- Folding arm that carries one drone motor. Datum: hinge axis, underside at z 0, x toward the motor; mm.
- Motor axis at x 75. Base 15 across, three M1.6 x 6 screws on a 10 circle. The bell, 19 across, starts 3.6 above the seat; the blades reach 13.5 above it.
- Folds 112° anticlockwise from above, beneath another arm at z 20.
- Hinge: 6 post; 14.2 washer with its top at z 1.7; sprung cam above z 8, with three 45° teeth 0.6 high at radius 4.3 to 5.7. They stand at 30°, 150° and 270° when open, and must pull the arm to both stops.
- The body covers the root above z 8.2, out to x 9 on the -y side and, with the arm folded, 11 on the +y side. The open stop bears on the -y side.
- Three wires from the motor, 0.8 thick, and two from a lamp at x 43.5, 0.5 thick, pass hidden to the body.
- A cover 1.1 thick closes the arm from below and carries the lamp. Two 1.4 x 4 thread-forming screws hold it at x 29 and 58, where it meets the arm's bosses at z 2.4.
- Thrust 1.2 N, torque 15 mN m.
- 50,000 a year.

The motor's height comes first. Its blades reach 13.5 mm above the seat and must pass under z 20, so the seat can be at 6.5 at most. I put it at 6.

The arm is an ABS beam, 10.6 x 13 mm, moulded hollow and open below so that wires can be laid in. Walls are 1 mm along the middle and 2 at the neck, where the height drops to 6.3. Counting only the two side walls there, 1.2 N at 65 mm gives 78 / 26 = 3 MPa. Three webs back the wall that meets the open stop.

The root is a 14.4 mm ring with a 6.2 bore. A groove inside it leads the wires round the post and out at the back. Three notches on top are widened by 4° each way, because 120° less 112° leaves 8°. The teeth therefore rest on a flank at both ends.

Under the motor, bosses bring the clamped thickness to 3.4 mm, so a 6 mm screw enters the base by 2.6.

The part in build123d (millimetres):

```python
"""Rear right arm."""

import functools
import math
from build123d import *

THIN = 1.0
PLATE_T = 1.1
DRAFT = 1.0
FINE_DRAFT = 0.6
SMALL_L = 4
SMALL_PILOT = 1.1
SMALL_BOSS = 3.3
PLAY = 0.1
REAR = (31, 30.5, 14, 30, 75, -112, 8)
ARM_W, ARM_H, ARM_EDGE = 10.6, 13, 1.8
NECK_LOW, NECK_RAMP, SHOULDER = 1.7, (17, 23), (11.3, 16.5)
RING_R, GROOVE_R, HUB_R, POST_D = 7.2, 5.9, 4.2, 6
NECK_WALL, NECK_ROOF, NECK_END, POD_NECK, HUB_RIBS, STOP_WEBS = 2, 1.8, 24, 14, (205, 255, 305, 350), (6.6, 10.4, 14.2)
WIRE_EXIT = (134, 180)
DETENT_TEETH, DETENT_DEPTH, DETENT_FLANK, DETENT_TIP, DETENT_FLOAT = 3, 0.6, 45, 0.6, 0.2
POD_D, POD_H, MOTOR_SEAT = 21.4, 9, 6
MOTOR_FLOOR, LEG_PLATE, MOTOR_CLEAR, AIR_HOLE_R, AIR_HOLE_D, AIR_HOLES = 1.5, 1.9, 1.9, 7, 3, (120, 245)
COVER_SCREWS = (29, -17)
COVER_CUP = 2.4
LEG_ANGLE = -26
BELL_D = 19
MOTOR_BASE_D = 15
MOTOR_PCD = 10
MOTOR_HOLES = (60, 180, 300)


def tan(angle):
    return math.tan(math.radians(angle))


def polar(r, angle):
    return r * math.cos(math.radians(angle)), r * math.sin(math.radians(angle))


def outline(points, radius=0, inset=0.0, z=0.0):
    """A polygon at height z, moved in by inset, with its corners rounded."""
    radii = list(radius) if isinstance(radius, (list, tuple)) else [radius] * len(points)
    spots = [Vector(x, y, z) for x, y in points]
    turn = math.copysign(1, sum(a.cross(b).Z for a, b in zip(spots, spots[1:] + spots[:1])))
    corners = []
    for k, spot in enumerate(spots):
        u, v = (spot - spots[k - 1]).normalized(), (spots[(k + 1) % len(spots)] - spot).normalized()
        inward = Vector(0, 0, turn).cross(u + v) / (1 + u.dot(v))
        spot, convex, half = spot + inward * inset, math.copysign(1, u.cross(v).Z * turn), math.acos(max(-1, min(1, u.dot(v)))) / 2
        r = max(radii[k] - convex * inset, 0.2) if radii[k] else 0
        corners.append((spot - u * r * math.tan(half), spot + inward.normalized() * convex * r * (1 / math.cos(half) - 1), spot + v * r * math.tan(half), r))
    edges = []
    for (a, b, c, r), following in zip(corners, corners[1:] + corners[:1]):
        edges += [*([Edge.make_three_point_arc(a, b, c)] if r else []), Edge.make_line(c, following[0])]
    return Wire(edges)


def prism(points, z0, z1, draft=DRAFT, radius=0, inset=0.0):
    """A drafted extrusion: true to size at z0, narrowing toward z1."""
    return Solid.make_loft([outline(points, radius, inset, z0), outline(points, radius, inset + abs(z1 - z0) * tan(draft), z1)], ruled=True)


def rectangle(x0, x1, y0, y1):
    return [(x0, y0), (x1, y0), (x1, y1), (x0, y1)]


def block(x0, x1, y0, y1, z0, z1, draft=0.0, radius=0, inset=0.0):
    return prism(rectangle(x0, x1, y0, y1), z0, z1, draft, radius, inset)


def sector(r, a0, a1):
    """A fan of radius r from angle a0 to a1."""
    return [(0, 0), *[polar(r, a0 + (a1 - a0) * k / 4) for k in range(5)]]


def rod(start, way, d, length, draft=0.0):
    """A round pin of diameter d at start, narrowing along way."""
    plane = Plane(Vector(start), z_dir=Vector(way))
    return Solid.make_cone(d / 2, d / 2 - length * tan(draft), length, plane) if draft else Solid.make_cylinder(d / 2, length, plane)


def post(x, y, d, z0, z1, draft=0.0):
    return rod((x, y, z0), (0, 0, z1 - z0), d, abs(z1 - z0), draft)


def along(points, y0, y1, draft=0.0, radius=0, inset=0.0):
    """An outline in (x, z), extruded along y."""
    return Plane.XZ * prism(points, -y0, -y1, draft, radius, inset)


def arm_trim(arm, wall=0.0):
    """What is taken off the beam's top toward the root; the side that folds against the body keeps the neck for longer."""
    near, far = SHOULDER
    ramp = Plane((near, -ARM_W / 2, arm[6]), z_dir=(-1, (far - near) / ARM_W, 0.9)).offset(-wall)
    return block(-10, 30, -8, 8, arm[6] - wall, 20).split(ramp, Keep.TOP)


def arm_underside(lift=0.0):
    """All below the arm's underside, which rises to the neck."""
    return along([(-40, NECK_LOW + lift), (NECK_RAMP[0], NECK_LOW + lift), (NECK_RAMP[1], lift), (140, lift), (140, -40), (-40, -40)], -50, 50)


def arm_rooms(arm):
    # The wire channel, narrow at neck and pod and webbed behind the stop; the ribbed groove round the hub, the wires' exit, the pod's hollow and the slot up to the motor
    length, roof, narrow, wide = arm[4], arm[6] - NECK_ROOF, ARM_W / 2 - NECK_WALL, ARM_W / 2 - THIN
    channel = block(HUB_R + 0.3, length - 5, -narrow, narrow, 0, ARM_H - THIN, FINE_DRAFT)
    middle = block(NECK_END, length - POD_NECK, -wide, wide, 0, ARM_H - THIN, FINE_DRAFT)
    middle = middle.fillet(ARM_EDGE - THIN, middle.faces().sort_by(Axis.Z)[-1].edges().filter_by(Axis.X))
    hub = post(0, 0, 2 * HUB_R, 1, 20, -DRAFT)
    ribs = [Rot(0, 0, angle) * block(HUB_R - 1, RING_R, -0.7, 0.7, NECK_LOW + PLATE_T + 2 * PLAY, 20, -DRAFT) for angle in HUB_RIBS]
    webs = [block(x - 0.8, x + 0.8, -ARM_W / 2, 0.8, NECK_LOW + PLATE_T + PLAY, 20, -DRAFT) for x in STOP_WEBS]
    return [channel.cut(arm_trim(arm, NECK_ROOF), *webs, *ribs[-2:], post(length, 0, BELL_D + 1 + 2 * THIN, MOTOR_SEAT - MOTOR_FLOOR, 20, -DRAFT * 1.5)), middle,
            post(0, 0, 2 * GROOVE_R, 1.2, roof, DRAFT).cut(hub, *ribs, webs[0]),
            (prism(sector(10, *WIRE_EXIT), 0, roof, 3, inset=-0.2) - post(0, 0, 2 * HUB_R + 1, -1, 20)),
            post(length, 0, POD_D - 2 * THIN, 0, MOTOR_SEAT - MOTOR_FLOOR, DRAFT),
            block(length - 13, length - MOTOR_BASE_D / 2 - 0.1, -2.4, 2.4, 0, POD_H - 0.7, FINE_DRAFT)]


def cover_screws(arm):
    return COVER_SCREWS[0], arm[4] + COVER_SCREWS[1]


def detent(r0, r1, low, spread=0):
    """A cam's tooth along +x, sunk into z = 0. With its flanks turned apart by spread, it is the notch."""
    def plan(z):
        side = [Vector(r, DETENT_TIP / 2 + (z + DETENT_DEPTH) / tan(DETENT_FLANK)).rotate(Axis.Z, spread) for r in (r0, r1)]
        return outline([*[(p.X, p.Y) for p in side], *[(p.X, -p.Y) for p in side[::-1]]], z=z)
    return Solid.make_loft([plan(low), plan(DETENT_FLOAT)], ruled=True)


def arm_notches(arm):
    """The fold is less than the notches' pitch, so at either end the teeth stand on a flank and draw the arm against its stop."""
    pitch = 360 / DETENT_TEETH
    spread = (pitch - abs(arm[5])) / 2
    notch = detent(HUB_R - 0.1, GROOVE_R + 0.1, -DETENT_DEPTH - DETENT_FLOAT, spread)
    return [Location((0, 0, arm[6]), (0, 0, abs(arm[3]) + spread + k * pitch)) * notch for k in range(DETENT_TEETH)]


def arm_bore(arm):
    return post(0, 0, POST_D + 2 * PLAY, NECK_LOW - 0.5, arm[6] + 0.5, FINE_DRAFT)


def motor_holes(turn=0):
    return [polar(MOTOR_PCD / 2, angle + turn) for angle in MOTOR_HOLES]


@functools.cache
def arm_body(arm):
    """An arm that folds toward its own +y."""
    length, neck = arm[4], arm[6]
    with BuildPart() as body:
        add(block(0, length - 5, -ARM_W / 2, ARM_W / 2, 0, ARM_H, FINE_DRAFT))
        fillet(body.faces().sort_by(Axis.Z)[-1].edges().filter_by(Axis.X), ARM_EDGE)
        add([arm_trim(arm), post(length, 0, BELL_D + 1, POD_H, 20, -DRAFT)], mode=Mode.SUBTRACT)
        add([post(0, 0, 2 * RING_R, NECK_LOW, neck, DRAFT), post(length, 0, POD_D, 0, POD_H, DRAFT)])
        add([arm_underside(), post(length, 0, POD_D - 2.7, MOTOR_SEAT, POD_H + 0.5, -DRAFT)], mode=Mode.SUBTRACT)
        for room in arm_rooms(arm):
            add(room, mode=Mode.SUBTRACT)
        # Bosses and ledges for the cover, the detent's notches, and the motor's holes and air holes
        add([*[post(x, 0, SMALL_BOSS, COVER_CUP, ARM_H - 0.5, -DRAFT) for x in cover_screws(arm)],
             *[block(length - 0.5, length + 0.5, *sorted((side * 8.2, side * 9.8)), PLATE_T, MOTOR_SEAT - 0.5, -DRAFT) for side in (1, -1)]])
        if arm is REAR:  # bosses bring the clamped thickness to 3.4, for the 6 mm motor screws
            add([post(length + x, y, 3.8, MOTOR_SEAT - MOTOR_FLOOR - LEG_PLATE, MOTOR_SEAT - 0.5, -DRAFT) for x, y in motor_holes(LEG_ANGLE)])
        add([arm_bore(arm), *arm_notches(arm), post(length, 0, 5.6, 3, POD_H),
             *[post(x, 0, SMALL_PILOT + 0.06, COVER_CUP, COVER_CUP + SMALL_L, DRAFT) for x in cover_screws(arm)],
             *[post(length + x, y, MOTOR_CLEAR, 2, POD_H) for x, y in motor_holes(LEG_ANGLE)],
             *[Pos(length, 0) * post(*polar(AIR_HOLE_R, angle + LEG_ANGLE), AIR_HOLE_D, 3, MOTOR_SEAT + 0.5) for angle in AIR_HOLES]], mode=Mode.SUBTRACT)
    return body.part


result = arm_body(REAR)
```
